The upper end of a machine's vertical ram needs a cover in front, against chips and dust. The datum is the ram's top face, on the spindle axis; front is negative.

- The ram's front is 175 mm ahead of the axis. It is at most 342 mm wide there, with bevelled front corners.
- Behind, the cover joins a flat upright sheet whose front face is 50 mm ahead of the axis. That sheet runs from +26 to +355 mm and is 534 mm wide.
- A lid, cut to this part's outline, closes the top at +450 mm. Its rear edge is bent down to the upright sheet, and closes the back above it.
- At the bottom of the stroke a fixed shelf comes up to -200 mm beside the ram. In an overrun the ram can go 40 mm further down, until its buffers are fully pressed.
- It rides with the ram at 15 m/min and carries only itself and the lid.
- 30 a year.

A cover that carries only itself can be thin: one piece of 2 mm S235, laser cut and bent. Four 45° bends on upright lines give it a front, two bevels and two sides. The bevels follow the ram's corners, and the folds stiffen the sheet without ribs.

It is 362 mm wide outside, which leaves 8 mm beside the ram, and its front stands 215 mm ahead of the axis. Both sides end square at 50 mm, flat against the upright sheet, so they can be welded to it.

The height is 600 mm, from -150 to +450 mm. The lower edge overlaps the ram's front by 150 mm, so chips can't blow straight in over its top. The gap round the ram stays open below, 38 mm wide in front, and fine dust can still rise through it. The edge stops 50 mm above the shelf at the end of the stroke, so an overrun of 40 mm onto the buffers still leaves 10 mm. With an edge only 10 mm lower, the cover would then touch the shelf. The top edge is level all round for the lid.

The model, in build123d:

```python
"""Hood. Here z is measured from the floor, and the ram's top face is at z = 3480."""

import math
from build123d import *

SHEET = 2
HOOD_FRONT, HOOD_FLAT, HOOD_HALF, HOOD_Z = -215, 112, 181, (3330, 3930)
ARCH_Y = (-48, 170)
UP, DOWN, LEFT, RIGHT, FRONT, BACK = (Vector(v) for v in ((0, 0, 1), (0, 0, -1), (-1, 0, 0), (1, 0, 0), (0, -1, 0), (0, 1, 0)))


def mirrored(half):
    """A whole outline from its right half."""
    return [*half, *[(-p[0], *p[1:]) for p in half[::-1]]]


def from_left(half):
    """A whole path from its right half, which starts near the middle."""
    return mirrored(half)[len(half):] + half


def outline(points):
    """A sketch through (u, v) or (u, v, radius)."""
    with BuildSketch() as sketch:
        Polygon(*[p[:2] for p in points], align=None)
        for u, v, r in (p for p in points if len(p) > 2 and p[2]):
            fillet(sketch.vertices().sort_by_distance((u, v, 0))[0], r)
    return sketch.sketch


def prism(axis, span, points, taper=0, mode=Mode.ADD):
    """Extrudes an outline over a span of an axis. Its points are (y, z) for X, (x, z) for Y and (x, y) for Z."""
    plane = {"X": Plane.YZ.offset(span[0]), "Y": Plane.XZ.offset(-span[0]), "Z": Plane.XY.offset(span[0])}[axis]
    way = {"X": RIGHT, "Y": BACK, "Z": UP}[axis] * math.copysign(1, span[1] - span[0])
    face = (plane * outline(points)).face()
    return extrude(face if face.normal_at().dot(way) > 0 else -face, amount=abs(span[1] - span[0]), taper=taper, mode=mode)


def band(path, t, r, skip=0):
    """The outline of a strip of thickness t that lies skip to the left of a path, with bends of inside radius r."""
    points = [Vector(*p) for p in path]
    runs = [(b - a).normalized() for a, b in zip(points, points[1:])]
    near, far = [], []
    for point, before, after in zip(points, [runs[0], *runs], [*runs, runs[-1]]):
        across, turn = UP.cross(before + after) / (1 + before.dot(after)), before.cross(after).Z
        radii = (0, 0) if abs(turn) < 1e-9 else (r + t, r) if turn > 0 else (r, r + t)
        near.append((*tuple(point + across * skip)[:2], radii[0]))
        far.append((*tuple(point + across * (skip + t))[:2], radii[1]))
    return near + far[::-1]


def folded(axis, span, path, t=SHEET, r=None):
    """Bent sheet: the path is one of its faces, and the metal lies to the left."""
    return prism(axis, span, band(path, t, r or t))


HOOD_RIGHT = [(HOOD_FLAT, HOOD_FRONT), (HOOD_HALF, HOOD_FRONT + HOOD_HALF - HOOD_FLAT), (HOOD_HALF, ARCH_Y[0] - SHEET)]

with BuildPart() as hood:
    folded("Z", HOOD_Z, from_left(HOOD_RIGHT), r=4)

result = hood.part
```
